Where a boat servo's output shaft leaves the plastic cover, a bearing must carry 70 N sideways at stall and house the O-ring that keeps spray out. Heights start at the top of the output wheel, which also thrusts upward against this bearing: the shaft has a collar 6.3 mm across up to 1.25 mm, then a ground steel journal of 4.97 mm up to 4.45 mm, with a 4.8 x 1 mm O-ring resting on the collar; a stop lug sweeps outside a radius of 4.2 mm. The cover offers a seat of 7.76 mm from 1.45 to 2.95 mm and 5.96 mm from there to its outer face at 3.75 mm, entered from inside, and the rudder arm turns at 4.75 mm. Yearly need: 200,000.

Brass C360 runs well on hardened steel in grease, doesn't rust, and turns quickly from bar. The counterbore is cut from the other end in a second step.

The outside is stepped, 7.8 mm then 6 mm, for a 0.04 mm press. The step meets the cover's shoulder, so an upward pull on the shaft can't push the bush out. A knurl on the body keeps it from turning.

The bore is 5.0 mm, 0.03 over the journal, with 1.85 mm of unbroken land: 70 / (5 x 1.85) = 7.6 MPa. Below it a 6.6 mm counterbore squeezes the O-ring's cord from 1 mm to 0.815. The counterbore opens to 7.1 mm over its first 0.7 mm, a cone of about 20 degrees, so the bush slides over the ring without nicking it.

The skirt ends 0.1 mm above the wheel and serves as its thrust face. At 7.8 mm across it passes inside the stop lug with 0.3 mm to spare. The top stands 0.2 mm short of the arm.

CAD program (CadQuery, mm):

```python
"""Output bush. The output's upper bearing; its skirt closes over the O-ring. The body's knurl, drawn plain, bites into the cover; only the rim shows.
z = 0 is the skirt's lower end, 0.1 above the top of the output wheel; the constants in _Z and _TOP count from the bottom of the case."""

import cadquery as cq

END_PLAY = 0.05
WHEEL_GAP = 0.35
GEAR_1_FACE, GEAR_2_FACE, GEAR_3_FACE, OUTPUT_FACE = 0.8, 1.0, 1.2, 2.6
GEAR_1_Z = 20.1
GEAR_2_Z = GEAR_1_Z + GEAR_1_FACE + WHEEL_GAP
GEAR_3_Z = GEAR_2_Z + GEAR_2_FACE + WHEEL_GAP
OUTPUT_Z = GEAR_3_Z + GEAR_3_FACE + WHEEL_GAP
WHEEL_TOP = OUTPUT_Z + OUTPUT_FACE
BUSH_D, BUSH_TOP = 6, 31.3
BUSH_BORE = 5
BUSH_BODY_D = 7.8
BUSH_STEP_Z = 29.7
BUSH_CHAMFER = 0.1
BUSH_Z = WHEEL_TOP + 2 * END_PLAY
GLAND_D = 6.6
GLAND_HEIGHT = 1.25
GLAND_Z = 28
GLAND_MOUTH_D, RING_LEAD_IN = 7.1, 0.7  # the length of the 20 degree cones on bush and journal that the ring passes

length, step, gland = (z - BUSH_Z for z in (BUSH_TOP, BUSH_STEP_Z, GLAND_Z + GLAND_HEIGHT))
bore, rim, body, c = BUSH_BORE / 2, BUSH_D / 2, BUSH_BODY_D / 2, BUSH_CHAMFER
bush = (
    cq.Workplane("XZ")
    .polyline([(GLAND_MOUTH_D / 2, 0), (body, 0), (body, step - c), (body - c, step), (rim, step), (rim, length - 2 * c), (rim - c, length),
               (bore, length), (bore, gland + c), (bore + c, gland), (GLAND_D / 2, gland), (GLAND_D / 2, RING_LEAD_IN)])
    .close()
    .revolve(360, (0, 0, 0), (0, 1, 0))
)

result = bush
```
